Design the piece that hangs the forearm on the elbow. One sits on each side, both alike, so forty a year. Measure from the elbow axis, and outward from the arm's axis. At the elbow it turns on a hardened sleeve 6.96 mm across. The cuff's bar lies just inside it, outer face 34.2 mm out. The sleeve's flange, 10 mm across, lies just outside it, inner face 36.8 mm out. Below, it is fixed to the inside of a nylon shell with a 2.5 mm wall. That inner wall is round, 36.6 mm in radius at 33 mm below the axis and 34 mm at 71 mm below; it may be recessed and pierced to suit. The stump lies against the inner face, so nothing may stand out there. When the wearer presses the hand on a table, the elbow loads each piece with 35 N fore and aft. It lives in sweat.

Sweat and a turning joint point to stainless sheet, 304, cut by laser and bent. The eye is reamed to 7.0 mm for 0.04 mm of play on its sleeve.

A wide flat foot would not lie on a round wall, so the strap forks into two legs. About 13 mm off centre the wall has turned some 22°, and each leg is bent 21.5°. The bend lines lean, so the same bend also brings the legs in with the shell's taper.

Three rivets hold it: one 33 mm below the eye and one in each leg. Their 4.1 mm holes are countersunk to 5.8 mm on the stump's side, so the rolled ends lie flush. Strength is no issue: 35 N × 33 mm over 200 mm³ is 6 MPa at the upper rivet. The 2.5 mm thickness gives the eye its bearing length and leaves 1.65 mm under the countersinks.

The outline's edges toward the stump stand some 1.5 mm or more proud of the shell's wall, where sharp ones would cut the skin. So they are rounded to 0.5 mm all the way round while the blank is still flat, and polished after bending, before the strap is fitted.

CAD program (CadQuery, mm):

```python
"""Side strap. The origin is the eye's centre on the outer face, 36.75 mm out from the arm's axis; z points in toward that axis, and y up the arm, so the legs lie at negative y."""

import math
import cadquery as cq

EYE_D = 7
EYE_R = 7
STRAP_T, STRAP_BEND_R, STRAP_K, STRAP_BEND = 2.5, 2.5, 0.38, 21.5
STRAP_HALF = [(EYE_R, 0), (8.6, -21.5), (20.5, -77.5), (9, -77.5), (2.4, -41)]  # flat, from the eye; the legs' ends
STRAP_CREASE = [(5.4, -46), (9.6, -27)]
STRAP_TOE_R = 4.5
STRAP_BLEND_R = 2  # in all the outline's inner corners, the crotch too
STRAP_EDGE_R = 0.5  # round the outline on the stump's side, polished
RIVET_TOP, RIVET_LEG = (0, -33), (13.2, -71.5)
RIVET_HOLE = 4.1
RIVET_CLINCH = 5.8


def strap_flat():
    outline = (
        cq.Workplane("XY")
        .polyline([(-x, y) for x, y in STRAP_HALF] + STRAP_HALF[::-1])
        .threePointArc((0, EYE_R), (-EYE_R, 0))
        .wire()
    )
    return outline.val().fillet2D(STRAP_TOE_R, outline.vertices("<Y").vals())


def strap_fold(side, turn=1):
    """For one leg: the frame of its bend line (y toward the leg), the bend allowance, and where the flat lies after that share of the bend."""
    a, b = [cq.Vector(side * x, y, 0) for x, y in STRAP_CREASE][::-side]
    line = cq.Plane(a, b - a, cq.Vector(0, 0, 1)).location
    allowance = math.radians(STRAP_BEND) * (STRAP_BEND_R + STRAP_K * STRAP_T)
    axis = line * cq.Location((0, -allowance / 2, STRAP_T + STRAP_BEND_R))
    bend = cq.Location((0, 0, 0), (1, 0, 0), STRAP_BEND * turn)
    return line, allowance, axis * bend * cq.Location((0, -allowance * turn, 0)) * axis.inverse


def strap_plate():
    """The blank before it is bent, with its edge rounded on the stump's side."""
    return (
        cq.Workplane("XY")
        .add(strap_flat())
        .toPending()
        .offset2D(STRAP_BLEND_R)  # out and back in leaves the outline smooth all round, so that its edge can be rounded in one run
        .offset2D(-STRAP_BLEND_R)
        .extrude(STRAP_T)
        .faces(">Z")
        .edges()
        .fillet(STRAP_EDGE_R)
    )


def strap_blank():
    """Stem, bends and legs are cut from the flat plate, and joined where they touch."""
    plate = strap_plate()
    stem, folded = plate, []
    block = cq.Workplane("XY").box(120, 40, STRAP_T + 2, centered=(True, False, False)).val()
    sheet = cq.Face.makeFromWires(cq.Workplane("XZ").rect(60, 3 * STRAP_T).val())
    for side in (1, -1):
        line, allowance, bent = strap_fold(side)
        with_bend, leg = [
            cq.Workplane(obj=block.moved(line * cq.Location((0, y, -1))))
            for y in (-allowance / 2, allowance / 2)
        ]
        stem = stem.cut(with_bend)
        folded.append(plate.intersect(leg).solids().val().moved(bent))
        sections = []
        for k in (0, 0.5, 1):
            cut = sheet.moved(line * cq.Location((0, allowance * (k - 0.5), 0))).intersect(plate.val())
            sections.append(cut.Faces()[0].outerWire().moved(strap_fold(side, k)[2]))
        folded.append(cq.Solid.makeLoft(sections))
    return stem.solids().val().fuse(*folded, glue=True, tol=1e-5)


strap = (
    cq.Workplane(obj=strap_blank())
    .copyWorkplane(cq.Workplane("XY", origin=(0, 0, STRAP_T)))
    .hole(EYE_D)
    .pushPoints([RIVET_TOP])
    .cskHole(RIVET_HOLE, RIVET_CLINCH, 90)
)
for side in (1, -1):
    leg_face = cq.Plane(strap_fold(side)[2] * cq.Location((0, 0, STRAP_T)))
    strap = (
        strap.copyWorkplane(cq.Workplane(leg_face))
        .pushPoints([(side * RIVET_LEG[0], RIVET_LEG[1])])
        .cskHole(RIVET_HOLE, RIVET_CLINCH, 90)
    )

result = strap
```
